Design the piece that passes torque from a 12 mm axle to a rover's wheel, 6 N m at most. Take the outer face of the axle's outer bearing as datum and measure outward. The bearing's inner ring is 15.8 mm across. The fixed hub ends at 2 mm and has a 21 mm bore. A 4 x 24 mm cross pin is pressed through the axle at 6.5 mm. The wheel has a standard 24 mm hexagon socket from 3.5 to 12 mm, and its web begins at 12 mm. The wheel nut clamps the web, this piece and the bearing's inner ring together, and the pin must not take any of that clamping. It works in mud and water and comes off with the wheel's nut. We use 160 a year.

Clamping and driving have to stay apart here. A 15.5 mm hub, 3 mm long, passes through the fixed bore and presses on the bearing's inner ring alone. The 24 mm hexagon starts 1 mm clear of the fixed hub's end and runs out to the wheel's web at 12 mm, so the nut's force goes straight through.

The cross pin lies in a 4.1 mm slot that is open toward the bearing. The slot ends 0.3 mm beyond the pin, which therefore turns the hexagon but is never squeezed. At 6 N m the pin presses with about 330 N on 6 mm of slot each side, as a line contact that may bed in a little. I accept that for the low weight of 6061-T6; wear there is to be tested.

It is milled from plate with hexagon, hub, bore and slot in one set-up, which keeps them true to each other. The outer edges have a 0.8 mm chamfer to lead the wheel on.

The model, in FreeCAD:

```python
"""Hex driver. z points outward along the axle; the datum, the outer face of the outer bearing, is at z = 29.5."""

import math
import FreeCAD as App
import Part
from FreeCAD import Vector


def sin(a):
    return math.sin(math.radians(a))


def cos(a):
    return math.cos(math.radians(a))


LEAD_IN = 0.4
COLLAR_D = 15.5
HUB_BEARINGS = (11.5, 23.5)
HEX_AF, HEX_FROM, HEX_TO, DRIVE_PIN_Z = 24, 32.5, 41.5, 36  # 24 mm wheel hexagon


def block(x, y, z):
    """A box between pairs of coordinates."""
    return Part.makeBox(x[1] - x[0], y[1] - y[0], z[1] - z[0], Vector(x[0], y[0], z[0]))


def disc(d, z0, z1):
    """An upright cylinder on the axis, with its seam toward y, where the slot runs."""
    return Part.makeCylinder(d / 2, z1 - z0, Vector(0, 0, z0)).rotated(Vector(0, 0, 0), Vector(0, 0, 1), 90)


def lead_in(d, at, way, size=LEAD_IN):
    """Chamfers the mouth of a hole that opens toward way."""
    cone = Part.makeCone(d / 2, d / 2 + size, size, at - way * size, way)
    return cone.rotated(at, way, 90)


def hexagon(across, z0, z1):
    corners = [Vector(across / 2 / cos(30) * cos(a), across / 2 / cos(30) * sin(a), z0) for a in range(0, 360, 60)]
    return Part.Face(Part.makePolygon(corners + corners[:1])).extrude(Vector(0, 0, z1 - z0))


def both(v):
    return -v, v


HEX_HUB, HEX_BORE, HEX_SLOT, HEX_SLOT_END, HEX_EDGE = HUB_BEARINGS[1] + 6, 12.05, 4.1, DRIVE_PIN_Z + 2.3, 0.8


def vee(width, z, way, size):
    """Chamfers both lips of a slot that runs along y and opens at z toward way."""
    points = [
        Vector(-width / 2 - size, -50, z),
        Vector(-width / 2, -50, z - way * size),
        Vector(width / 2, -50, z - way * size),
        Vector(width / 2 + size, -50, z),
    ]
    return Part.Face(Part.makePolygon(points + points[:1])).extrude(Vector(0, 100, 0))


driver = hexagon(HEX_AF, HEX_FROM, HEX_TO)
driver = driver.makeChamfer(HEX_EDGE, [e for e in driver.Edges if abs(e.CenterOfMass.z - HEX_TO) < 0.01])
driver = driver.fuse(disc(COLLAR_D, HEX_HUB, HEX_FROM)).removeSplitter()
driver = driver.cut(disc(HEX_BORE, 0, HEX_TO))
driver = driver.cut(block(both(HEX_SLOT / 2), both(HEX_AF), (0, HEX_SLOT_END)))
driver = driver.cut(lead_in(HEX_BORE, Vector(0, 0, HEX_HUB), Vector(0, 0, -1)))
driver = driver.cut(vee(HEX_SLOT, HEX_HUB, -1, LEAD_IN))

result = driver.removeSplitter()
Part.show(result)
```
